- Left wall of a tracked carrier's hull. It joins the track frame and drive below to the deck's brackets above.
- Datum: hull centreline, floor, front end of the wall. Length 1,064 mm.
- Outer face 174 mm from the centreline between heights 120 and 234; 198 mm between 305 and 359.
- Track frame: six M12 screws at 168, 462 and 660 mm from the front, heights 152 and 205.
- Drive: 70 mm spigot at 1,009 mm, height 178, with four M8 on an 88 mm circle.
- Doubler: 10 mm steel on the inner face, from 128 mm behind the front to the rear end, heights 124 to 234. The frame's screws and the drive's screws and spigot pass through both.
- Deck brackets: two, each 150 mm long, with six M10 in all at height 331; 31, 83, 135, 937, 989 and 1,041 mm from the front.
- Lid: a 20 mm foam tape lies on top at height 368, centred 174 mm out, with seven M4 screws along it, evenly spaced from 14 to 1,050 mm from the front.
- Load: up to 6.5 kN down through the bracket screws when the arm stops hard; the deck keeps the brackets from tilting.
- Workshop dirt and splashes; joined for good to a steel floor, end plates, the doubler and two 28 mm wide ledges, which carry the tape across the hull's ends. Ten a year.

One folded sheet can give both wall faces and the lid's seat, so I laser-cut the blank with all its holes and bend it, with no welded seam between them. The material is S235, 4 mm thick, with inside radii of 5 mm.

The wall flares outward between heights 240 and 274, then turns inward at the top. That flange ends 160 mm from the centreline and leaves a flat band wider than the tape.

The flare sets the upper wall 24 mm outside the lower one, so the load bends the sheet. If only the 300 mm beside the two brackets carried it, the stress would be 6,500 × 24 / (300 × 4² / 6) = 195 N/mm², under the steel's 235. The rest of the length and the end plates share the load.

The M4 holes are threaded in the flange. The others are clearance holes, and the spigot's has 0.5 mm of play, because the wall is powder-coated after welding.

The model, in CadQuery:

```python
"""Hull side left. x runs out from the hull's centreline, z up from the ground and y to the rear; the wall's front end lies at y = -228."""

import math
import cadquery as cq

CLEAR = {3: 3.4, 4: 4.5, 5: 5.5, 6: 6.6, 8: 9, 10: 11, 12: 13.5, 16: 17.5, 20: 22}

HULL_T, HULL_BEND = 4, 5
HULL_FRONT, HULL_REAR, HULL_FLOOR, HULL_TOP = -228, 836, 120, 368
HULL_LOW, HULL_HIGH, HULL_LIP = 174, 198, 34  # half widths below and above the flare; the lid's flange
FLARE = (240, 274)
HULL_INSIDE = HULL_LOW - HULL_T
TAPE_X = 174
LEDGE_WIDE = 28
TAPE_Y = (HULL_FRONT + LEDGE_WIDE / 2, HULL_REAR - LEDGE_WIDE / 2)
DECK_FRONT = HULL_FRONT
DECK_REAR = 872
DECK_MIDDLE, DECK_HALF = (DECK_FRONT + DECK_REAR) / 2, (DECK_REAR - DECK_FRONT) / 2
EAR_BAR_LONG, EAR_BAR_BACK = 150, 8
EAR_BOLT_Z, EAR_BOLT_STEP = 331, 52
ENDS = (-1, 1)
EAR_BAR_Y = [DECK_MIDDLE + e * (DECK_HALF - EAR_BAR_BACK - EAR_BAR_LONG / 2) - (e > 0) * 28 for e in ENDS]

ear_bolts = [(y + k * EAR_BOLT_STEP, EAR_BOLT_Z) for y in EAR_BAR_Y for k in (-1, 0, 1)]
lid_screws = [(TAPE_X, TAPE_Y[0] + k * (TAPE_Y[1] - TAPE_Y[0]) / 6) for k in range(7)]

SPROCKET = (781, 178)  # the drive's axis in y and z
FRAME_BOSSES = [(y, z) for y in (-60, 234, 432) for z in (152, 205)]
DRIVE_PILOT, DRIVE_BOLT_CIRCLE = 70, 88

# Section of the bent sheet with sharp corners; the flare's corners shift along z by the mitre
mitre = HULL_T / 2 * math.tan(math.atan2(HULL_HIGH - HULL_LOW, FLARE[1] - FLARE[0]) / 2)
lip_end = HULL_HIGH - HULL_LIP - HULL_T
outside = [(HULL_LOW, FLARE[0] - mitre), (HULL_HIGH, FLARE[1] - mitre), (HULL_HIGH, HULL_TOP)]
inside = [(HULL_INSIDE, FLARE[0] + mitre), (HULL_HIGH - HULL_T, FLARE[1] + mitre), (HULL_HIGH - HULL_T, HULL_TOP - HULL_T)]

part = (
    cq.Workplane("XZ", origin=(0, HULL_FRONT, 0))
    .polyline([
        (HULL_LOW, HULL_FLOOR), *outside, (lip_end, HULL_TOP),
        (lip_end, HULL_TOP - HULL_T), *reversed(inside), (HULL_INSIDE, HULL_FLOOR),
    ])
    .close()
    .extrude(-(HULL_REAR - HULL_FRONT))
)

# The bends: the flare's lower one turns outward, the other two inward
tight = [outside[0], inside[1], inside[2]]
wide = [inside[0], outside[1], outside[2]]
for corners, radius in ((tight, HULL_BEND), (wide, HULL_BEND + HULL_T)):
    for x, z in corners:
        corner = cq.selectors.NearestToPointSelector((x, (HULL_FRONT + HULL_REAR) / 2, z))
        part = part.edges(corner).fillet(radius)

# Holes for the frame, the drive, the ears and the lid
low_wall = cq.Workplane("YZ", origin=(HULL_LOW, 0, 0))
drive = cq.Workplane("YZ", origin=(HULL_LOW, *SPROCKET))
high_wall = cq.Workplane("YZ", origin=(HULL_HIGH, 0, 0))
flange = cq.Workplane("XY", origin=(0, 0, HULL_TOP))

result = (
    part
    .copyWorkplane(low_wall).pushPoints(FRAME_BOSSES).hole(CLEAR[12], HULL_T)
    .copyWorkplane(drive).polarArray(DRIVE_BOLT_CIRCLE / 2, 45, 360, 4).hole(CLEAR[8], HULL_T)
    .copyWorkplane(drive).pushPoints([(0, 0)]).hole(DRIVE_PILOT + 0.5, HULL_T)
    .copyWorkplane(high_wall).pushPoints(ear_bolts).hole(CLEAR[10], HULL_T)
    .copyWorkplane(flange).pushPoints(lid_screws).hole(4, HULL_T)
)
```
